The vertical mast of a gantry palletizer slides up and down in a carriage and carries a gripper with a stone of up to 800 kg at its lower end. It joins a foot plate below and a head plate 2,551 mm higher; guide rails on 50.8 mm wide pads run up its left and right faces, a rack on a 38.1 mm bar runs up its back, and hoses of 22, 10, 9 and 11 mm run down inside, of which the 11 mm cable leaves through the left wall near the foot, beside a 19 mm stop plate on that wall's centre line. A hard stop bends it by 13 kN m, as from 5.2 kN acting 2.5 m below the guides; 40 are needed a year.

Three flat faces for guides and rack, and a bore for the hoses, point to square tube. It is S235, 152.4 mm square with a 9.53 mm wall, sawn to 2,551 mm.

Strength is easily met: 13 kN m / 233 cm³ = 56 MPa. Sway decides the wall. At the hard stop the gripper end moves about 7 mm; with a 6.35 mm wall it would be about 10 mm.

The flats are 124 mm wide between the corner radii, so pads and rack bar lie fully on flat steel. The bore is 133 mm, and the hoses hang side by side.

The only machining is a 25 mm hole for the lined cable exit. It lies 85 mm above the lower end and 38 mm in front of the centre line, which leaves 16 mm to the stop plate.

CAD program (CadQuery, mm):

```python
"""Mast."""

import cadquery as cq

T10 = 9.53
T19 = 19.05
DROP_BUFFER_LENGTH = 80
LIFT = (-1170, 330)
MAST_W, MAST_H, MAST_WALL, MAST_R = 152.4, 152.4, T10, 14
CHEEK_Z1 = 3285
WIRE_HOLE = 25
FLANGE_Z = 1890
SLEW_H = 56
SLEW_Z = FLANGE_Z + T19
FOOT_Z = SLEW_Z + SLEW_H
MAST_Z = FOOT_Z + T19
MAST_TOP = CHEEK_Z1 + T19 + DROP_BUFFER_LENGTH - LIFT[0]
MAST_L = MAST_TOP - T19 - MAST_Z
MAST_CABLE_HOLE = (-38, 85)


def rounded_bar(w, h, r, length):
    return cq.Workplane("XY").rect(w, h).extrude(length).edges("|Z").fillet(r)


bore = rounded_bar(MAST_W - 2 * MAST_WALL, MAST_H - 2 * MAST_WALL, MAST_R - MAST_WALL, MAST_L)
mast = rounded_bar(MAST_W, MAST_H, MAST_R, MAST_L).cut(bore)

# for the wrist's cable
cable_hole = (
    cq.Workplane("YZ", origin=(-MAST_W / 2, 0, 0))
    .center(*MAST_CABLE_HOLE)
    .circle(WIRE_HOLE / 2)
    .extrude(MAST_WALL)
)

result = mast.cut(cable_hole)
```
